A hand lever outside the battery lid of a reception robot turns this hook inside it, to hold the lid shut. From the lever's axis as datum, a fixed 8 mm round pin on the box lies 53.6 mm straight below when the lid is closed. The lever's 12 mm round shank ends in a square, 8 mm across and 1.9 mm long, and a screw with an 11 mm washer clamps the hook against the shank's shoulder; paint and plating may take 0.1 mm of any fit. The hook swings onto the pin from one side and must find it even if the lid sits a little off. Someone tugging at the shut lid may load it with 200 N. Build quantity: 30 a year.

The hook is flat, has a square hole and takes a pull in its own plane, so it is laser-cut from steel sheet and zinc-plated. At 2 mm it stands 0.1 mm proud of the lever's square, and the washer clamps it rather than the square's end.

The square hole is 8.4 mm, which leaves 0.3 mm of play after paint and plating. The mouth is 8.6 mm wide round the pin and open to one side, where its upper edge flares by about 2 mm as a lead-in. Its closed end stops the lever in the shut position.

The blade is 22 mm wide, so 6.7 mm of steel remains behind the pin. That neck is the weakest place: 200 N acts 7.65 mm off its middle, which would give 102 MPa of bending in a straight bar. Round the mouth's radius of 4.3 mm this rises to about 145 MPa at the inner edge, and tension adds 15. Together they are about two thirds of the yield of 235 MPa.

The part in OpenSCAD (millimetres):

```openscad
// Latch hook.

$fn = 96;

LATCH_SQ = 8;
HOOK_T = 2;
HOOK_R = 53.6;
HOOK_PLAY = 0.4;  // on the lever's square; paint and zinc take 0.1 of it

module rounded_rectangle(size, r) {
    offset(r = r) offset(delta = -r) square(size);
}

linear_extrude(height = HOOK_T)
    difference() {
        translate([-11, -HOOK_R - 11])
            rounded_rectangle([22, HOOK_R + 22], 4);
        translate([0, -HOOK_R]) {  // its mouth flares, as a lead-in
            circle(r = 4.3);
            polygon([[0, -4.3], [12, -4.3], [12, 6.5], [0, 4.3]]);
        }
        square(LATCH_SQ + HOOK_PLAY, center = true);
    }
```
